- Drives a machine axis along a rack, module 1.5, 20°. The same part serves two axes.
- Datum: the reducer's front face, measured along its shaft.
- Shaft: 12 mm, from a shoulder at 8 mm to its end at 42 mm. Key 4 x 4 x 25 mm, centred at 26 mm, its top 7.5 mm from the axis.
- First axis: rack from 31 to 46 mm, with a solid beam edge in front of it up to 29.5 mm.
- Second axis: rack from 35.9 to 50.9 mm, with the rail's surface at 45.9 mm.
- The pitch circle is to be 30 mm, for the wanted travel per turn.
- Load: 350 N at the teeth, both directions, while a spring presses the teeth together with 270 N. For this the motor and pinion swing together on a pivot 70 mm from the shaft's axis, measured along the rack.
- Open to dust, oiled by hand; it should outlast several hirings.
- Needed: 600 a year.

A 30 mm pitch circle at module 1.5 means 20 teeth, which are free of undercut and leave 5.3 mm between the keyway and the tooth roots.

The two axes fix the place of the teeth. They need not start before 31 mm, where the first rack begins, and cannot pass 45.9 mm, because of the rail. So the toothed part is 14 mm wide and ends at 45 mm. On the second axis 9.1 mm of it engages. The spring keeps both flanks in contact. In one direction the load also turns the drive about its pivot toward the rack, which adds 350 x 15 / 70 = 75 N to the spring's 270 N. The driving flank then carries 350 / 2 + 345 / (2 x tan 20°) = 649 N, and tooth bending there is about 649 / (9.1 x 1.5 x 0.32) = 149 MPa, half of C45's yield of some 300 MPa.

A 22 mm hub carries the teeth out from the shaft's shoulder, 37 mm in all. The key takes the torque of 350 x 0.015 = 5.3 N m, and an M4 set screw through the hub, at right angles to the key, stops the pinion from creeping along the shaft.

The blank is turned from C45, hobbed and broached. Its teeth are induction hardened, since the small wheel meets the dust far more often than any one rack tooth; the bore is ground afterwards.

CAD program (CadQuery, mm):

```python
"""Pinion. z = 0 is its toothed end, 45 mm from the reducer's face, and z runs toward the reducer."""

import math
import cadquery as cq

SIDES = (-1, 1)
LEAD_IN = 0.5
MODULE, PRESSURE, BACKLASH = 1.5, 20, 0.12
TOOTH = math.pi * MODULE
PINION_TEETH, PINION_W, PINION_L, PINION_HUB, PINION_BORE, PINION_SCREW_Z = 20, 14, 37, 22, 12, 19
PINION_R = MODULE * PINION_TEETH / 2
PINION_SCREW = 4
KEY = 4
KEYWAY_TO = 7.8

base, root, tip = PINION_R * math.cos(math.radians(PRESSURE)), PINION_R - 1.25 * MODULE, PINION_R + MODULE


def polar(r, turn):
    return (r * math.cos(turn), r * math.sin(turn))


def unrolled(r):
    return math.tan(math.acos(base / r)) - math.acos(base / r)


def on_flank(tooth, side, r):
    turn = 2 * math.pi * tooth / PINION_TEETH + side * ((TOOTH / 2 - BACKLASH) / (2 * PINION_R) + unrolled(PINION_R) - unrolled(max(r, base)))
    return polar(r, turn)


teeth = cq.Workplane("XY").moveTo(*on_flank(0, -1, root))
for k in range(PINION_TEETH):
    rising, falling = [[on_flank(k, s, base + (tip - base) * i / 5) for i in range(6)] for s in SIDES]
    falling.reverse()
    teeth = (
        teeth.lineTo(*rising[0])
        .spline(rising[1:], includeCurrent=True)
        .threePointArc(polar(tip, 2 * math.pi * k / PINION_TEETH), falling[0])
        .spline(falling[1:], includeCurrent=True)
        .lineTo(*on_flank(k, 1, root))
        .threePointArc(polar(root, 2 * math.pi * (k + 0.5) / PINION_TEETH), on_flank(k + 1, -1, root))
    )
teeth = teeth.close().extrude(PINION_W)

hub = cq.Workplane("XY").circle(PINION_HUB / 2).extrude(PINION_L)
screw_hole = cq.Workplane("XZ", origin=(0, 0, PINION_SCREW_Z)).circle(PINION_SCREW / 2).extrude(PINION_HUB)
keyway = cq.Workplane("XY").box(KEYWAY_TO, KEY, PINION_L, centered=(False, True, False))

pinion = (
    teeth.union(hub)
    .faces(">Z").workplane(origin=(0, 0, PINION_L)).hole(PINION_BORE)
    .faces(">Z").edges().chamfer(LEAD_IN)
    .cut(screw_hole)
    .cut(keyway)
)

result = pinion
```
